On a fixed 20 mm axle, a track wheel turns on two 6204 ball bearings, and this part keeps their inner rings apart. The inner rings face each other across 60 mm, and are about 28.6 mm across at the shoulder; the edges of their bores are rounded by 1 mm. The outer rings are held apart by a 60 mm spacer of 41 mm bore, which turns with the wheel round this part. A nut at the axle's end clamps the whole stack with 45 kN, and all of that force passes through the part. The bearings must not be squeezed sideways. Each robot has six such wheels, so 120 are needed a year.

The 45 kN clamp sets the wall. I turn the sleeve from C45 tube, with a 20.1 mm bore to slide over the axle and an outside of 28 mm. Its ends are chamfered by 0.3 mm outside, which leaves 272 mm² and 165 MPa; C45 yields at about 340 MPa. The rounded edge of the bearing's bore cuts the contact to about 210 mm² and 215 MPa. An outside of 26 mm would leave a contact of only about 127 mm² and 355 MPa, and the ends could bed in and slacken the clamp.

More than 28.6 mm would reach past the inner ring's shoulder toward the seal; 28 mm stays inside by 0.3 mm all round, and is far from the turning spacer. A length of 60 mm, equal to that spacer, would be too short: the 45 kN squeezes the sleeve by 0.04 mm, while the spacer keeps its length. Once the bearings' own play is used up, the nut would load the balls sideways. So both ends are faced square, and the sleeve is 60.04 mm long, 0.04 mm longer than its spacer, measured after plating. The sleeve is zinc plated.

The model, in OpenSCAD:

```openscad
// Axle sleeve.

$fn = 96;

wheel_seats = [-46, 28];
axle_d = 20;

inner = axle_d + 0.1;
outer = 28;
height = wheel_seats[1] - wheel_seats[0] - 14 + 0.04;  // the nut's 45 kN squeezes it to the length of the wheel's spacer
edge = 0.3;

// Half the turned piece, as (radius, z)
module half_section() {
    polygon([
        [inner / 2, 0],
        [outer / 2 - edge, 0],
        [outer / 2, edge],
        [outer / 2, height - edge],
        [outer / 2 - edge, height],
        [inner / 2, height]
    ]);
}

rotate_extrude() half_section();
```
